Job: close the cable side of a robot's shoulder against oil mist and dust, and come off quickly for service.

Datum: the shoulder axis where it meets the machined seat; y up, z outward. The seat's outline is a circle of 88 mm radius at the origin and one of 56 mm radius at y = -40, joined by tangents. Inside it is a round opening of 158 mm. Six M4 threads, 8 mm deep, lie on a 167 mm circle, the first at the top.

A motor end of 56 mm diameter stands on the axis, 2 mm proud of the seat, with moving cables round it that rise about as far. Nothing limits the outside, but bin edges and hands will brush against it.

A closed-cell foam gasket, 2 mm thick when free, lies on the seat and should be squeezed to 1.4 mm. The cover carries no load. Quantity: 2,000 a year.

With no load to carry and 2,000 a year, a moulded PC-ABS shell fits: tough when knocked, and white without paint.

The wall is 3 mm and the cover rises 11 mm. With the gasket set, the inside lies 1.4 + 8 = 9.4 mm above the seat, so the motor end keeps 7.4 mm of air. The outside follows the seat's outline, 3 mm inside it at the bottom, and rounds off over about 14 mm, which leaves no edge standing out to catch.

The squeeze must not depend on the fitter. A lip 1.2 mm wide and 1.4 mm deep runs round the edge and lands on the metal, so the foam always sets to 1.4 mm. A 1.8 mm rib round the opening presses the foam where it has to seal.

The six screws sit in wells on 2 mm floors. The wells are open to the cover's edge, because five of the threads lie only 4.5 mm inside it and a closed wall there would be too thin to mould well. At those five, the 4 mm head of an M4 cap screw would stand about 1 mm out of the rounding, where a hand or a bin edge can catch it. So the screws have button heads (ISO 7380), which are 2.2 mm high and lie below the rounding. The wells have a radius of 4.1 mm, which leaves 0.3 mm round these 7.6 mm heads.

The part in build123d (millimetres):

```python
"""Column cover. Its z = 0 lies 1.4 mm above the seat, on the set gasket; the lip reaches down to the seat."""

import math
from collections import namedtuple
from functools import cache
from build123d import *

CLEAR = {3: 3.4, 4: 4.5, 5: 5.5, 6: 6.6, 8: 9, 10: 11}
FOAM_SET = 1.4
LIP = 1.2
COVER_WALL, CROWN, SEAL_RIB, SCREW_WELL = 3, 17, (1.8, 0.3), (4.1, 2)  # the moulded covers: wall, and how far in they round off; the rib on the gasket, and its way to the window; radius and wall round a screw with a button head
COLUMN_WINDOW = 158
COLUMN_COVER = (88, 56, 37, 11)
COLUMN_COVER_SCREWS = 6


def sin(angle):
    return math.sin(math.radians(angle))


def cos(angle):
    return math.cos(math.radians(angle))


def tan(angle):
    return math.tan(math.radians(angle))


def ring(pcd, count, start=None):
    """Spots on a bolt circle, half a step off the axis unless start says otherwise."""
    start = 180 / count if start is None else start
    return [(pcd / 2 * cos(start + 360 * k / count), pcd / 2 * sin(start + 360 * k / count)) for k in range(count)]


def up(z, x=0, y=0):
    return Plane((x, y, z), (1, 0, 0), (0, 0, 1))


def disc(d, at=(0, 0)):
    return Pos(*at) * Face(Wire.make_circle(d / 2))


def pear(r1, c1, r2, c2):
    """Two circles and the tangents between them."""
    a, b = Vector(*c1), Vector(*c2)
    along = (b - a).normalized()
    lean = (r1 - r2) / (b - a).length
    p, q = (along * lean + Vector(-along.Y, along.X) * (way * math.sqrt(1 - lean**2)) for way in (1, -1))
    return Face(Wire([Edge.make_three_point_arc(a + q * r1, a - along * r1, a + p * r1), Edge.make_line(a + p * r1, b + p * r2),
                      Edge.make_three_point_arc(b + p * r2, b + along * r2, b + q * r2), Edge.make_line(b + q * r2, a + q * r1)]))


def prism(plane, face, start, end):
    return Solid.extrude(plane.offset(start) * face, plane.z_dir * (end - start))


def spun(profile, plane=Plane.XY):
    """A profile of (radius, height), turned about the plane's normal."""
    return plane.location * Solid.revolve(Face(Wire.make_polygon([(r, 0, z) for r, z in profile])), 360, Axis.Z)


def rod(plane, d, start, end, d_end=None):
    return spun([(0, start), (d / 2, start), ((d_end or d) / 2, end), (0, end)], plane)


def tapered(plane, outline, start, end, draft=1):
    """A drafted block. outline(more) is its section, so much larger all round than at the start."""
    return Solid.make_loft([plane.offset(z).location * outline(abs(z - start) * tan(draft)).outer_wire() for z in (start, end)], ruled=True)


COLUMN_COVER_SPOTS = ring(COLUMN_WINDOW + 9, COLUMN_COVER_SCREWS, 90)
Cover = namedtuple("Cover", "r1 r2 span height rim spots floor round_window", defaults=[False])
COLUMN_SHELL = Cover(*COLUMN_COVER, COLUMN_COVER[0] - COLUMN_WINDOW / 2, COLUMN_COVER_SPOTS, 2, True)


def cover_outline(shell, inset):
    return pear(shell.r1 - inset, (0, 0), shell.r2 - inset, (0, -shell.span))


def cover_window(shell, inset):
    return disc(2 * (shell.r1 - inset)) if shell.round_window else cover_outline(shell, inset)


def screw_notch(shell, spot, r):
    """Round a screw, and open to the cover's edge."""
    x, y = spot
    return pear(r, spot, r, tuple(Vector(x, y) + Vector(x, y - min(max(y, -shell.span), 0)).normalized() * 14))


def crown(shell, wall=0):
    """A cover's outside, or its inside behind the wall."""
    levels = [((shell.height - wall) * sin(a) / sin(80), wall + (CROWN - wall) * (1 - cos(a))) for a in (0, 20, 40, 60, 80)]
    return Solid.make_loft([up(z).location * cover_outline(shell, inset + z * tan(2)).outer_wire() for z, inset in levels])


def cover_room(shell):
    """What the mould's core leaves free: all but the rib that presses the gasket, and the walls round the screws."""
    (rib, way_in), (r, wall) = SEAL_RIB, SCREW_WELL
    outer, inner = (tapered(Plane.XY, lambda more: cover_window(shell, inset + k * more), 0, shell.height) for inset, k in ((shell.rim - way_in - rib, -1), (shell.rim - way_in, 1)))
    return crown(shell, COVER_WALL).cut(outer - inner, *(tapered(Plane.XY, lambda more: screw_notch(shell, spot, r + wall + more), 0, shell.height) for spot in shell.spots))


def crowned(shell):
    """A moulded cover of even wall, with sunk screws and a lip round its gasket."""
    add(crown(shell))
    add(cover_room(shell), mode=Mode.SUBTRACT)
    add(prism(Plane.XY, (cover_outline(shell, 0) - cover_outline(shell, LIP)).face(), -FOAM_SET, 0))
    add([tapered(Plane.XY, lambda more: screw_notch(shell, spot, SCREW_WELL[0] + more), shell.floor, shell.height + 1) for spot in shell.spots], mode=Mode.SUBTRACT)
    add([rod(up(0, *spot), CLEAR[4], 0, shell.floor) for spot in shell.spots], mode=Mode.SUBTRACT)


@cache
def make_column_cover():
    with BuildPart() as cover:
        crowned(COLUMN_SHELL)
    return cover.part


result = make_column_cover()
```
